A drone's clockwise propeller blade, in PA6-GF30, is too thick for the maker's moulding, which is limited to 4.5 mm walls. An insert inside it, placed in the blade's mould, is to bring every wall within that limit.

Datum: the blade's pivot, x toward the tip, z up; the leading edge is on the −y side.
- Root: a disc 46 mm across and 12 mm thick, turning on a 12 mm sleeve.
- Blade thickness, within 0.5 mm: 11 mm to x = 102, 10.4 at 190, 9 at 310, 7 at 430, 4.6 at 520, 2.6 at the tip, x = 572.
- Pitch: 20° at x = 102, falling to 9.5° at the tip. Toward the root it falls to 18° at x = 70, 7° at 38 and 0° at 24.
- Leading and trailing edge, y: −17 and 17.5 at x = 12, −20 and 28 at 38, −22 and 39 at 70, −25 and 46 at 102, −29 and 42 at 190, −29 and 32 at 310, −26 and 22 at 430, −21 and 15 at 520, −12 and 11 at the tip.
- Camber: none to x = 24, 3.4 mm at 102, 3.2 at 190, 2.3 at 310, 1.6 at 430, 1 at 520, 0.5 at the tip.
- The blade's plastic must bond to the insert and hold at 2,850 rpm.
- The insert must not shift while the plastic flows round it.
- The insert keeps the same wall limit. 1,200 a year.

If the insert is the same PA6-GF30 as the blade, the two shots can fuse, swell alike with heat and damp, and flex as one. The core has already shrunk by then, and a cold one bonds poorly: where melt at 280 °C meets it, the surface comes to about the mean of the two, and PA6 melts at 220 °C. So the core goes into the blade's mould dry and at about 160 °C. It is injection moulded like the blade.

The thickest blade section is 11 mm. A core about 4.2 mm thick in its middle leaves about 3.4 mm on each face, so both shots are under 4.5 mm there. At the root a disc 40 mm across and 4.5 mm thick leaves 3.75 mm above and below. Its bore is 12.25 mm, for the 12 mm sleeve.

The core follows the blade's twist and camber and thins to 1 mm at its edges, where the blade is thin too. It ends at x = 500, where the blade is 5.4 mm thick; by about x = 530 that has fallen to 4.5 mm. This short stretch is over the limit and has to be tried in the mould.

To hold it in the second mould I add six pips, 3 mm in diameter, that reach both blade faces: pairs at x = 110 and 230, and single ones at 350 and 470. The mould's halves touch them, so the flow can't push the core up or down there.

Without pips of its own the root disc can slide along the mould's pin, and the nearest pair is 110 mm away: as a strip 45 mm wide and 4.2 mm thick, with a modulus of about 3,000 MPa at 160 °C, the core bends by the whole 3.75 mm gap under about 7 N. So the disc has three pips too, 3 mm in diameter and 18 mm from the pivot, that reach the root's faces at z = 6 and −6.

Between pips 120 mm apart the hot core can still bow: about 25 N in the middle moves it by 1.1 mm, and the plastic on one face is then over 4.5 mm thick. The first blades have to be sawn through there, and the core needs more pips if it has moved that far.

The model, in FreeCAD:

```python
"""CW core."""

import FreeCAD as App
import Part
from FreeCAD import Vector
from math import radians, tan

PROP_R = 620
PIVOT_R = 48
BLADE_ROOT_T = 12
SPACER_D = 12
BLADE_ROWS = [(12, 17, -17.5, 11, 0, 0, 9), (24, 20, -23, 11, 0, 0, 8), (38, 20, -28, 11, 7, 1.6, 5), (70, 22, -39, 11, 18, 3.2, 1.8), (102, 25, -46, 11, 20, 3.4, 1),
              (190, 29, -42, 10.4, 18, 3.2, 1), (310, 29, -32, 9, 14, 2.3, 1), (430, 26, -22, 7, 11.5, 1.6, 1), (520, 21, -15, 4.6, 10, 1, 1),
              (PROP_R - PIVOT_R, 12, -11, 2.6, 9.5, 0.5, 1)]
CORE_T, CORE_EDGE, CORE_EYE_R, CORE_EYE_T, BLADE_SKIN = 4.2, 1, 20, 4.5, 2
CORE_ROWS = [(12, 0.09, 0.91), (38, 0.06, 0.92), (70, 0.045, 0.8), (102, 0.04, 0.76), (310, 0.045, 0.7), (430, 0.06, 0.6), (500, 0.14, 0.42)]
CORE_PIPS, PIP_D = [(110, 0.15), (110, 0.6), (230, 0.15), (230, 0.6), (350, 0.3), (470, 0.28)], 3
ROOT_PIPS, ROOT_PIP_R = 3, 18  # on the root disc, the first toward the tip, so that none stands at the gate


def turned(corners):
    """Revolves corners (diameter, z) about z."""
    points = [Vector(-d / 2, 0, z) for d, z in corners]
    return Part.Face(Part.makePolygon(points + points[:1])).revolve(Vector(0, 0, 0), Vector(0, 0, 1), 360)


def smooth(rows, xs):
    """Rows at xs, on curves that pass through the given rows without overshoot."""
    rates = [[(v - u) / (b[0] - a[0]) for u, v in zip(a, b)] for a, b in zip(rows, rows[1:])]
    slopes = [rates[0], *([2 * p * q / (p + q) if p * q > 0 else 0 for p, q in zip(a, b)] for a, b in zip(rates, rates[1:])), rates[-1]]
    out = []
    for x in xs:
        k = max(i for i, row in enumerate(rows[:-1]) if row[0] <= x)
        h = rows[k + 1][0] - rows[k][0]
        t = (x - rows[k][0]) / h
        out.append([(1 + 2 * t) * (1 - t) ** 2 * a + t * (1 - t) ** 2 * h * p + t * t * (3 - 2 * t) * b + t * t * (t - 1) * h * q
                    for a, b, p, q in zip(rows[k], rows[k + 1], slopes[k], slopes[k + 1])])
    return out


def blade_rows(core=False):
    first, last = BLADE_ROWS[0][0], (CORE_ROWS if core else BLADE_ROWS)[-1][0]
    xs = [first + (last - first) * (k / 24) ** 1.5 for k in range(25)]
    rows = smooth(BLADE_ROWS, xs)
    return [row + span[1:] for row, span in zip(rows, smooth(CORE_ROWS, xs))] if core else rows


def camber_point(row, f, hand):
    """The point of the camber line at a part f of the chord, and the blade's thickness there."""
    x, lead, trail, thick, pitch, camber, land = row[:7]
    y = lead + (trail - lead) * f
    return Vector(x, hand * y, y * tan(radians(pitch)) + 4 * camber * f * (1 - f)), land + (thick - land) * 3.08 * f ** 0.5 * (1 - f) ** 1.35


def blade_line(row, side, hand):
    """Points from the leading to the trailing edge of the blade or its core, on the upper face (1), the camber line (0) or the lower face (-1)."""
    core, least, points = row[7:], CORE_EDGE + 2 * BLADE_SKIN, []
    start, end = core or (0, 1)
    for f in (0, 0.04, 0.12, 0.3, 0.55, 0.8, 1):
        at, t = camber_point(row, start + (end - start) * f, hand)
        if core:
            t = CORE_EDGE + max(0, t - least) * (CORE_T - CORE_EDGE) / max(row[3] - least, CORE_T - CORE_EDGE)
        points.append(at + Vector(0, 0, side * t / 2))
    return points


def blade_spline(points):
    curve = Part.BSplineCurve()
    curve.interpolate(Points=points, Parameters=[0, 0.07, 0.16, 0.33, 0.56, 0.8, 1])
    return curve.toShape()


def aerofoil(rows, hand):
    wires = []
    for row in rows:
        upper, lower = blade_line(row, 1, hand), blade_line(row, -1, hand)
        wires.append(Part.Wire([blade_spline(upper), Part.LineSegment(upper[-1], lower[-1]).toShape(),
                                blade_spline(lower), Part.LineSegment(lower[0], upper[0]).toShape()]))
    return Part.makeLoft(wires, True, False, False, 8)


def blade_eye(r, t, bore=SPACER_D + 0.25):
    flank, flare = t / 20, t / 60
    eye = turned([(bore + flare, -t / 2), (2 * r - flank, -t / 2), (2 * r, 0), (2 * r - flank, t / 2), (bore + flare, t / 2), (bore, 0)])
    return eye.cut(Part.makeBox(r + 0.25, 2 * r, 2 * t, Vector(-2 * r, -r, -t)))  # where the gate is cut off


def core_tips(hand):
    """The pips, as far as the blade's faces."""
    blade, tips = aerofoil(blade_rows(), hand), []
    for row, (_, f) in zip(smooth(BLADE_ROWS, [x for x, _ in CORE_PIPS]), CORE_PIPS):
        at = camber_point(row, f, hand)[0]
        pip = Part.makeCylinder(PIP_D / 2, 2 * BLADE_ROOT_T, at - Vector(0, 0, BLADE_ROOT_T))
        tips.append(pip.common(blade))
    root_pip = Part.makeCylinder(PIP_D / 2, BLADE_ROOT_T, Vector(ROOT_PIP_R, 0, -BLADE_ROOT_T / 2))
    for k in range(ROOT_PIPS):
        tips.append(root_pip.rotated(Vector(0, 0, 0), Vector(0, 0, 1), 360 * k / ROOT_PIPS))
    return tips


hand = -1

eye, web, tips = blade_eye(CORE_EYE_R, CORE_EYE_T), aerofoil(blade_rows(True), hand), core_tips(hand)

result = eye.fuse(web).multiFuse(tips).removeSplitter()
Part.show(result)
```
